Design the middle body of a 600 W servo motor, 6,000 a year. It holds the stator and joins the front housing to the rear bracket. Datum: front joint face and axis, z to the rear, y up.

- Joint faces at z = 0 and 110. Each neighbour has a spigot of 91.94 mm, 3 mm high.
- M4 screws: front at (±44.5, ±28.5); rear at (45, 23), (-45, ±26) and (45, -26). A 2 mm dowel at (46.7, 13) clocks the front.
- Stator: 85.09 mm across, from z = 17 to 82, entering from the front. A lug 4 wide and 1.5 high stands at 60 degrees. Peak torque is 5.7 N m, at up to 120 °C. Behind it, the winding's end is 82 mm across.
- On the -x side a 24 × 33 mm cable cover is centred at z = 96.5. M3 holes at (z, y): (89.5, ±11.5), (103.5, 11.5), earth (103.2, 2). A 7 mm lead hole at (96.5, -4).
- M8 screws with 13 mm heads pass the corners on a 115 mm circle.

There is no fan.

Nothing outside has to change along the axis, so I make the frame from a length of 6063-T6 extrusion, sawn, then bored from both ends. The section is a cross, 101 mm over arms 64 mm wide. Its corners are scooped to a 10 mm radius, which lets the M8 heads pass.

Top and bottom have ten grooves each, 3 mm deep, for cooling surface. Under these grooves the wall is thinnest at the 92 mm registers, about 1.9 mm, and 1.4 mm at their chamfered mouths. The sides stay flat for 41 mm between two shallow grooves, enough for the cable cover.

The bore for the stator is 84.95 mm, so the hot frame shrinks on with 0.14 mm of interference. A shoulder of 83 mm bore stops the stack at z = 82. Aluminium outgrows steel by 0.09 mm after about 95 °C of warming, so at 120 °C an even 85 mm bore, with its 0.09 mm of interference, may have lost its grip, and nothing would keep the stack from sliding forward off its shoulder. At 84.95 mm about 0.045 mm is left at 120 °C; the mean hoop stress when cold stays under 115 MPa, against a yield of about 170 MPa. Should the frame ever get hot enough to let go, an extruded groove, 0.5 mm wider than the lug, takes the torque. Behind the shoulder the bore opens to 86 mm for the winding.

The part in CadQuery (millimetres):

```python
"""Frame. z = 0 is the front joint face; sizes that end in _AT count from the motor's mounting face, HOUSING_L ahead of it."""

import math
import cadquery as cq

HOUSING_L = 51
SCOOP_R = 10
REGISTER_D = 92
REGISTER_DEPTH = 3.5
LEAD_IN = 0.5
TIE_PITCH = (89, 57)
DOWEL_D = 2
DOWEL_PILOT = 1.8
DOWEL_REAM = 5
DOWEL_DRILL = 6
FRAME_DOWEL = (46.7, 13)
FRAME, FRAME_ARM, FRAME_L = 101, 64, 110
FRAME_EDGE_R = 0.5
LAND, GROOVE_W, GROOVE_PITCH, GROOVES = 11, 2.8, 5.3, 5
GROOVE_DEPTH = 3
SIDE_GROOVE_PITCH, SIDE_GROOVE_W, SIDE_GROOVE_DEPTH = 44, 3, 1.5
SHOULDER_BORE, SHOULDER_L, HEAD_ROOM_D = 83, 3, 86  # the stator's stop, and the room round the winding's end
LUG_ANGLE = 60
LUG_W = 4
LUG_H = 1.5
LUG_PLAY = 0.5
TIE_THREAD, TIE_DRILL = 13, 16  # depths
BRACKET_SCREW_PITCH = (90, 52)
ODD_SCREW = 3  # one screw of the rear bracket stands so far off the pattern: the bracket fits one way round
COVER_SCREWS = [(-7, 11.5), (7, 11.5), (-7, -11.5)]
POWER_COVER_AT = 147.5
POWER_LEAD_HOLE = (0, -4)
LEAD_HOLE_D = 7
EARTH_SCREW = (6.7, 2)  # under the power cover
STATOR_AT = 68
STATOR_D = 84.95  # the bore, 0.14 under the stator's own size: the frame still grips it at 120 °C
SHEET, SHEETS = 0.5, 130
STACK = SHEET * SHEETS


def slope(degrees):
    return math.tan(math.radians(degrees))


def corners_of(pitch):
    return [(sx * pitch[0] / 2, sy * pitch[1] / 2) for sx, sy in ((1, 1), (-1, 1), (-1, -1), (1, -1))]


TIE_HOLES = corners_of(TIE_PITCH)
BRACKET_SCREWS = [(BRACKET_SCREW_PITCH[0] / 2, BRACKET_SCREW_PITCH[1] / 2 - ODD_SCREW), *corners_of(BRACKET_SCREW_PITCH)[1:]]


def turned(points):
    """Revolves corners (radius, z) about z."""
    return cq.Workplane("XZ").polyline(points).close().revolve(360, (0, 0, 0), (0, 1, 0))


def blind_hole(diameter, depth, drill, bored):
    """The room of a blind tapped or reamed hole under z = 0, with its drill's point."""
    r, core = diameter / 2, drill / 2
    return turned([(0, 0), (r, 0), (r, -depth), (core, -depth), (core, -bored), (0, -bored - core * slope(20))])


def facing_front(hole):
    return hole.rotate((0, 0, 0), (1, 0, 0), 180)


def lead_side(distance, z):
    """A plane on the side of the cable cover: x to the rear, y up, z outward."""
    return cq.Plane(origin=(-distance, 0, z), xDir=(0, 0, 1), normal=(-1, 0, 0))


def reach(edge):
    """How far a lengthwise edge stands from the middle, across or up."""
    return max(abs(edge.Center().x), abs(edge.Center().y))


# The extruded section: ribs above and below, two grooves in each side
groove_places = [
    (side * (LAND / 2 + k * GROOVE_PITCH + GROOVE_W / 2), end * FRAME / 2)
    for k in range(GROOVES) for side in (1, -1) for end in (1, -1)
]
grooves = cq.Workplane("XY").pushPoints(groove_places).rect(GROOVE_W, 2 * GROOVE_DEPTH).extrude(FRAME_L)
side_grooves = (
    cq.Workplane("XY")
    .rarray(FRAME, SIDE_GROOVE_PITCH, 2, 2)
    .rect(2 * SIDE_GROOVE_DEPTH, SIDE_GROOVE_W)
    .extrude(FRAME_L)
)
frame = (
    cq.Workplane("XY")
    .rect(FRAME, FRAME_ARM)
    .extrude(FRAME_L)
    .union(cq.Workplane("XY").rect(FRAME_ARM, FRAME).extrude(FRAME_L))
    .edges("|Z")
    .filter(lambda e: reach(e) < FRAME_ARM / 2 + 1)
    .fillet(SCOOP_R)
    .cut(grooves)
    .cut(side_grooves)
    .edges("|Z")
    .filter(lambda e: reach(e) > FRAME_ARM / 2 + SCOOP_R + 1)
    .fillet(FRAME_EDGE_R)
)

register, stator_end = REGISTER_D / 2, STATOR_AT + STACK - HOUSING_L
bore = turned([
    (0, 0),
    (register + LEAD_IN, 0),
    (register, LEAD_IN),
    (register, REGISTER_DEPTH),
    (STATOR_D / 2 + LEAD_IN, REGISTER_DEPTH),
    (STATOR_D / 2, REGISTER_DEPTH + 2),
    (STATOR_D / 2, stator_end),
    (SHOULDER_BORE / 2, stator_end),
    (SHOULDER_BORE / 2, stator_end + SHOULDER_L),
    (HEAD_ROOM_D / 2, stator_end + SHOULDER_L),
    (HEAD_ROOM_D / 2, FRAME_L - REGISTER_DEPTH),
    (register, FRAME_L - REGISTER_DEPTH),
    (register, FRAME_L - LEAD_IN),
    (register + LEAD_IN, FRAME_L),
    (0, FRAME_L),
])
lug_groove = (
    cq.Workplane("XY")
    .box(STATOR_D / 2 + LUG_H + LUG_PLAY, LUG_W + LUG_PLAY, FRAME_L, centered=(False, True, False))
    .edges("|Z and >X")
    .fillet(0.8)
    .rotate((0, 0, 0), (0, 0, 1), LUG_ANGLE)
)
frame = frame.cut(bore).cut(lug_groove)

tie_hole = blind_hole(4, TIE_THREAD, 4 - 0.7, TIE_DRILL)
for x, y in TIE_HOLES:
    frame = frame.cut(facing_front(tie_hole).translate((x, y, 0)))
for x, y in BRACKET_SCREWS:
    frame = frame.cut(tie_hole.translate((x, y, FRAME_L)))

seat = blind_hole(DOWEL_D, DOWEL_REAM, DOWEL_PILOT, DOWEL_DRILL)
frame = frame.cut(facing_front(seat).translate((*FRAME_DOWEL, 0)))

cover_holes = (
    cq.Workplane(lead_side(FRAME / 2, POWER_COVER_AT - HOUSING_L))
    .pushPoints([*COVER_SCREWS, EARTH_SCREW])
    .circle(1.5)  # M3
    .pushPoints([POWER_LEAD_HOLE])
    .circle(LEAD_HOLE_D / 2)
    .extrude(-13)
)
frame = frame.cut(cover_holes)

result = frame
```
